If an ampoule cracks in a crystal furnace, up to 7.1 kg of melt drips down round a turning spindle, and this pan must keep it off the bearings below. The pan holds a fibre ring, 308 outside, 116 inside and 50 high, whose trough takes the melt; 14 mm of fibre remain under the trough. A neck tube, 114.3 x 111.1, stands on the pan's floor and closes it toward the middle. The pan rests on a flat mat, is centred by a fixed hub of 104 mm diameter, and lifts off upward for cleaning. Measured from the hub's axis and the top of the mat, a neighbouring hood begins at a radius of 161 mm, and nothing may stand higher than 52 mm. Forty a year.

Nothing may leak, so floor and outer wall are one piece without a seam. At 40 a year that means spinning over a simple former; a drawing die would not pay. Stainless 304, 1.52 mm thick, bears the warmth that comes through the fibre and needs no coating that could burn.

The outside is 318, which leaves 2 mm to the hood. Inside, the wall stands 3.5 mm clear of the fibre ring, so the ring sits flat on the floor and misses the 3 mm corner radius. The inner depth of 50 brings the rim level with the ring, and the whole is 51.5 high, under the 52 allowed.

The floor's bore is 105: half a millimetre a side on the hub centres the pan and still lets it lift off by hand. The floor runs 3 mm inside the neck tube, so the tube has metal under its whole edge.

CAD program (FreeCAD, mm):

```python
"""Catch pan. What runs out of a cracked ampoule drips into the fibre ring that it holds. The fixed hub centres it, and it lifts off.

The origin lies on the hub's axis, at the floor's upper face: 1.52 above the top of the mat.
"""

import FreeCAD as App
import Part
from FreeCAD import Vector

GA16 = 1.52
FIBRE_T = 50
HEAD_HUB_D = 104
PAN_D = 318
PAN_H = FIBRE_T + GA16
PAN_CORNER = 3
PAN_BORE = HEAD_HUB_D + 1


def disc(d, z0, z1):
    return Part.makeCylinder(d / 2, z1 - z0, Vector(0, 0, z0))


def rim(shape, d, *heights):
    """The round edges of this diameter at these heights."""
    return [edge for edge in shape.Edges if isinstance(edge.Curve, Part.Circle) and abs(2 * edge.Curve.Radius - d) < 1e-3 and any(abs(edge.Curve.Center.z - z) < 1e-3 for z in heights)]


pan = disc(PAN_D, -GA16, PAN_H - GA16)
pan = pan.makeFillet(PAN_CORNER + GA16, rim(pan, PAN_D, -GA16))

# The inside runs past the top to leave the pan open
inside_d = PAN_D - 2 * GA16
inside = disc(inside_d, 0, PAN_H)
inside = inside.makeFillet(PAN_CORNER, rim(inside, inside_d, 0))

pan = pan.cut(inside)
pan = pan.cut(disc(PAN_BORE, -PAN_H, PAN_H))

result = pan
Part.show(result)
```
